Three rods of a toy chassis lie side by side and must be held together at one hole. I need the connector; a child fits and removes it by hand.

Datum is the joint between the first rod and the other two. The rods are 9.9 mm thick at 10 mm pitch, so one lies on one side of the datum and two on the other. Each has a 7.3 mm hole that widens slightly toward both faces, with a counterbore 8 mm across and 0.9 mm deep at either end. Other pieces may pass close to the outer faces, so nothing may stand out beyond 10 mm on one side or 20 mm on the other.

The joint is fixed and shouldn't rattle. It carries up to 13 N across its axis when the lift runs against its stop. The yearly need is 80,000.

The rods' counterbores give the peg its stops. A collar, 7.86 mm across and 1.8 mm long, sits in the two counterbores that face each other at the datum. From it one shank runs 9.9 mm through the single rod and the other 19.9 mm through the pair, both inside the limits.

At 7.34 mm the shanks are 0.04 mm over the holes' waist, which takes out the rattle. Each end is slit 8.4 mm deep, so its halves spring together and let beads of 7.92 mm through. The beads open again in the last counterbore. Ramps on both flanks let a child push the peg in and pull it out.

Acetal springs repeatedly and slides dry. The peg is injection moulded with a 5.1 mm bore that widens outward, so the walls stay near 1 mm. The slits end short of the joints between rods, where about 20 mm² of full ring carries the 13 N at 0.65 MPa.

The model, in FreeCAD:

```python
"""Long peg."""

import math

import FreeCAD as App
import Part
from FreeCAD import Vector

GRID = 10
BEAM = 9.9  # section of every rod
HALF = BEAM / 2
DRAFT = 0.7
HOLE = 7.3  # peg hole, at its waist
MOUTH, MOUTH_DEPTH = 8, 0.9  # counterbore
PEG = HOLE + 0.04
PEG_BORE, PEG_COLLAR, BEAD = 5.1, MOUTH - 0.14, MOUTH - 0.08
SLIT, SLIT_WIDE, SLIT_DEPTH = 1.2, 2, 8.4  # at the tip, further in, and how far in


def lean(height, angle=DRAFT):
    return height * math.tan(math.radians(angle))


def upright(points, y=0):
    """A face parallel to the XZ plane, from (x, z) points."""
    corners = [Vector(x, y, z) for x, z in points]
    return Part.Face(Part.makePolygon(corners + corners[:1]))


def turned(*points):
    """A solid of revolution about z, from (radius, z) points."""
    return upright(points).revolve(Vector(0, 0, 0), Vector(0, 0, 1), 360)


def slot(width, height):
    """A slot along x, centred on the origin, from its overall sizes."""
    r = height / 2
    x = width / 2 - r
    return Part.Face(Part.Wire([
        Part.LineSegment(Vector(-x, -r, 0), Vector(x, -r, 0)).toShape(),
        Part.Arc(Vector(x, -r, 0), Vector(x + r, 0, 0), Vector(x, r, 0)).toShape(),
        Part.LineSegment(Vector(x, r, 0), Vector(-x, r, 0)).toShape(),
        Part.Arc(Vector(-x, r, 0), Vector(-x - r, 0, 0), Vector(-x, -r, 0)).toShape(),
    ]))


def peg_bore(length, bore=PEG_BORE):
    return Part.makeCone(bore / 2, bore / 2 + lean(length), length)


def peg_end(diameter, rods):
    """One end of a peg, from its collar up: a shank through the rods whose two slit halves spring out behind the last.

    Its beads lead in and let go on ramps. They stand out only the way that the halves spring.
    """
    r, length = diameter / 2, rods * GRID - 0.1
    seat, root = length - 0.8, length - SLIT_DEPTH
    end = turned((0, MOUTH_DEPTH), (r, MOUTH_DEPTH), (r, seat - 0.05), (BEAD / 2 + 0.1, seat + 0.3), (HOLE / 2 - 0.1, length), (0, length))
    lobes = slot(BEAD, HOLE).extrude(Vector(0, 0, length))
    end = end.common(lobes)

    side = [(SLIT / 2, length), (SLIT / 2, length - 1.2), (SLIT_WIDE / 2, length - 2.2), (SLIT_WIDE / 2, root + 0.6), (SLIT_WIDE / 2 - 0.6, root)]
    slit = upright(side[::-1] + [(-x, z) for x, z in side], -HALF).extrude(Vector(0, 2 * HALF, 0))
    end = end.cut(slit)

    end = end.fuse(Part.makeCylinder(PEG_COLLAR / 2, MOUTH_DEPTH))
    return end.cut(peg_bore(length)).removeSplitter()


diameter = PEG
above = 2
below = 1

body = peg_end(diameter, above)
body = body.fuse(peg_end(diameter, below).rotated(Vector(0, 0, 0), Vector(1, 0, 0), 180))

result = body.removeSplitter()
Part.show(result)
```
